We have a slim pinion shaft with bearings at three places, the one beside the pinion without an inner ring, and one nut at its end that must clamp all the inner rings. Something has to carry the nut's force from the end bearing to the pair of thrust bearings.

Measured from the end bearing's inner face, the thrust pair starts at 87 mm. The shaft between them is 11.7 mm in diameter; its first millimetre is 10 mm. The end bearing's inner ring is 10 mm in bore and about 15 mm outside, the thrust bearing's 12 and about 18 mm. A fixed tube of 25 mm bore surrounds the shaft.

Pinion thrust reaches 4 kN in either direction, so the nut is set to 5 kN. It all turns in oil, at up to 4,000 rpm. Each robot has two such shafts: 400 a year.

A plain tube, 87 mm long, does the job. Precision tube in C45, 12 mm inside and 16 mm outside, comes close enough on both diameters, so it only needs sawing and facing. The faces must be square, because they set the rings square on the shaft.

The bore leaves 0.15 mm all round the 11.7 mm shaft. The outside covers the end bearing's inner ring but stays clear of its outer ring, and leaves 4.5 mm to the fixed tube for oil.

With 5 kN on a section of 88 mm², the stress is 57 MPa. The contact on the smaller ring, less the chamfers, is about 41 mm², or 122 MPa, still easy for the steel. The shaft's step lies 1 mm inside the sleeve, so the ring always bears on the sleeve and never on the step. Edges get 0.3 mm chamfers. It runs in oil and needs no coating.

The model, in CadQuery:

```python
"""Shaft sleeve, along z: the end bearing's inner face lies at z = 573, and the thrust pair starts at 660."""

import cadquery as cq

TAIL_BEARING_AT = 565
TAIL_BEARING = (10, 26, 8)
SHAFT_BEARING_AT, SHAFT_BEARING = 660, (12, 32, 10)  # a matched pair of 7201, face to face, takes the pinion's thrust both ways, up to 4 kN
SLEEVE_START = TAIL_BEARING_AT + TAIL_BEARING[2]
SLEEVE_DIAMETER = 16
SLEEVE_EDGE = 0.3  # chamfer on the bore and the sleeve's ends

result = (
    cq.Workplane("XY", origin=(0, 0, SLEEVE_START))
    .circle(SLEEVE_DIAMETER / 2)
    .circle(SHAFT_BEARING[0] / 2)
    .extrude(SHAFT_BEARING_AT - SLEEVE_START)
    .edges("%CIRCLE")
    .chamfer(SLEEVE_EDGE)
)
```
